Customers bolt their grippers to this, so it gets used hard: tools go on and off for years. It is the last piece of a robot arm, and 100 are needed each year.

The tool side must follow ISO 9409-1-31.5-4-M5: 40 mm outside, a 20 mm centring recess, four M5 on a 31.5 mm circle and a 5 mm pin hole on that circle. Rim and recess must be free for 6 mm.

Behind, it sits on a reducer's output, 13 mm back from the tool face. That output has a central 6 mm bore, 3 mm deep, and six M3 threads on a 13 mm circle; M3 heads are 3 mm high and 5.5 across. A fixed ring with a 40.6 mm bore surrounds the flange up to 6 mm from the tool face. A 4 mm gauge pin comes in radially through the ring, 3.5 mm from the output, to set the zero. Payload 6 kg, 50 mm off centre; torque up to 15 N m if the brake slips. Indoors.

Only 1.75 mm of metal stands outside each M5 thread, and those threads are used again and again, so the flange is C45 steel rather than aluminium. It is turned on both sides, drilled, reamed and tapped, then blackened.

The recess is 9.5 mm deep. Six M3 heads on its floor take 3 mm, which leaves 6.5 mm free for the tool's spigot. The floor is 3.5 mm thick. At 15 N m each screw carries 15 / 0.0065 / 6 = 385 N.

A pilot, 6 mm across and 2 mm long, centres the flange on the reducer. The 40 mm rim runs 0.3 mm clear inside the fixed ring. The gauge hole is 4 mm deep, reamed from the rim.

The M5 threads go right through, 13 mm, for full grip. So a tool screw must not enter deeper than that, or it would press on the reducer.

CAD program (build123d, mm):

```python
"""Tool flange. Z points out of the tool face, from an origin on the axis 49 mm behind it (the wrist centre); the reducer's output is at z = 36."""

import math
from dataclasses import dataclass, replace
from build123d import *

TOOL = 49                   # wrist centre to flange face
FLIP = Rot(180, 0, 0)
CLEARANCE = {2.5: 2.9, 3: 3.4, 4: 4.5, 5: 5.5, 6: 6.6, 8: 9}
PITCH = {2.5: 0.45, 3: 0.5, 4: 0.7, 5: 0.8, 6: 1, 8: 1.25}
HEAD = {2.5: 4.5, 3: 5.5, 4: 7, 5: 8.5, 6: 10, 8: 13}
LEAD_IN = 0.5
SLIP = 0.04
SMALL_GAUGE = 4


@dataclass(frozen=True)
class Holes:
    """A pattern of like holes. Each place has its Z out of the face."""
    places: list
    d: float
    depth: float
    kind: str = "drill"     # drill, ream, tap
    blind: bool = False
    recess: tuple = ()      # counterbore: diameter, depth
    sunk: float = 0         # countersink diameter
    pitch: float = 0

    @property
    def drilled(self):
        return self.depth + (3 * self.pitch if self.blind else 0)

    def from_behind(self):
        return replace(self, places=[p * Pos(0, 0, -self.depth) * FLIP for p in self.places], recess=())


def tapped(places, d, depth, blind=True, pitch=0):
    return Holes(places, d, depth, "tap", blind, pitch=pitch or PITCH[d])


def reamed(places, d, depth, blind=True):
    return Holes(places, d, depth, "ream", blind, pitch=0.5)


def clear(places, d, depth, recess=0):
    return Holes(places, CLEARANCE[d], depth, recess=(HEAD[d] + (1 if d > 2.5 else 0.8), recess) if recess else ())


def polar(r, angle):
    return r * math.cos(math.radians(angle)), r * math.sin(math.radians(angle))


def spots(points, z, down=False):
    return [Pos(x, y, z) * (FLIP if down else Location()) for x, y in points]


def ring(d, count, first=0, at=(0, 0)):
    return [(at[0] + x, at[1] + y) for x, y in (polar(d / 2, first + 360 * k / count) for k in range(count))]


def facing(point, way):
    return Location(Plane(origin=point, z_dir=way))


def radial(r, angle, z):
    return facing((*polar(r, angle), z), (*polar(1, angle), 0))


TOOL_GEAR_FACE = 36
TOOL_GEAR_TAPS = ring(13, 6)
FLANGE_D, FLANGE_CIRCLE, FLANGE_RECESS = 40, 31.5, (20, 9.5)                # ISO 9409-1-31.5-4-M5: the rim is free for 6, and so is the recess above the screws' heads
TOOL_MASTER_Z = 39.5                                                        # under the flange ring
FLANGE_HOLES = {
    "master": reamed([radial(FLANGE_D / 2, 270, TOOL_MASTER_Z)], SMALL_GAUGE, 4),
    "screws": clear(spots(TOOL_GEAR_TAPS, TOOL - FLANGE_RECESS[1]), 3, TOOL - FLANGE_RECESS[1] - TOOL_GEAR_FACE),
    "tool": tapped(spots(ring(FLANGE_CIRCLE, 4, 45), TOOL), 5, TOOL - TOOL_GEAR_FACE, False),
    "pin": Holes(spots([polar(FLANGE_CIRCLE / 2, 90)], TOOL), 5, TOOL - TOOL_GEAR_FACE, "ream")}


def outline(*corners):
    """A polygon; a third number rounds that corner."""
    with BuildSketch() as s:
        with BuildLine():
            Polyline(*[c[:2] for c in corners], close=True)
        make_face()
        for c in corners:
            if len(c) > 2 and c[2]:
                fillet(s.vertices().sort_by_distance((c[0], c[1], 0))[0], c[2])
    face = s.sketch.face()
    return Sketch([face if face.normal_at().Z > 0 else -face])


def turned(corners):
    """A solid of revolution about Z from corners (radius, z)."""
    with BuildPart() as p:
        revolve(Plane.XZ * outline(*corners), Axis.Z)
    return p.part


def broken(corners, size=LEAD_IN):
    """A turned profile with the corners that are marked True chamfered."""
    out = []
    for before, here, after in zip(corners[-1:] + corners[:-1], corners, corners[1:] + corners[:1]):
        if len(here) > 2:
            out += [(here[0] + (p[0] - here[0]) * size / math.dist(p[:2], here[:2]), here[1] + (p[1] - here[1]) * size / math.dist(p[:2], here[:2])) for p in (before, after)]
        else:
            out.append(here)
    return out


def drill(*patterns):
    """Threads stand at their major diameter; a blind one has its core drilled three pitches deeper."""
    for h in patterns:
        r, core = h.d / 2, (h.d - h.pitch) / 2 if h.kind == "tap" else h.d / 2 - 0.1
        mouth = [(h.recess[0] / 2, 1), (h.recess[0] / 2, -h.recess[1]), (r, -h.recess[1])] if h.recess else [(h.sunk / 2, 0), (r, r - h.sunk / 2)] if h.sunk else [(r, 1)]
        floor = [(r, -h.depth), (core, -h.depth), (core, -h.drilled)] if h.blind else [(r, -h.depth - 0.01)]
        tool = turned([(0, mouth[0][1]), *mouth, *floor, (0, floor[-1][1])])
        add([place * tool for place in h.places], mode=Mode.SUBTRACT)


FLANGE_PROFILE = broken([(0, TOOL_GEAR_FACE - 2), (3 - SLIP / 2, TOOL_GEAR_FACE - 2, True), (3 - SLIP / 2, TOOL_GEAR_FACE), (FLANGE_D / 2, TOOL_GEAR_FACE, True), (FLANGE_D / 2, TOOL, True), (FLANGE_RECESS[0] / 2, TOOL, True),
                         (FLANGE_RECESS[0] / 2, TOOL - FLANGE_RECESS[1]), (0, TOOL - FLANGE_RECESS[1])], 0.4)

with BuildPart() as p:
    add(turned(FLANGE_PROFILE))
    drill(*FLANGE_HOLES.values())

result = p.part
```
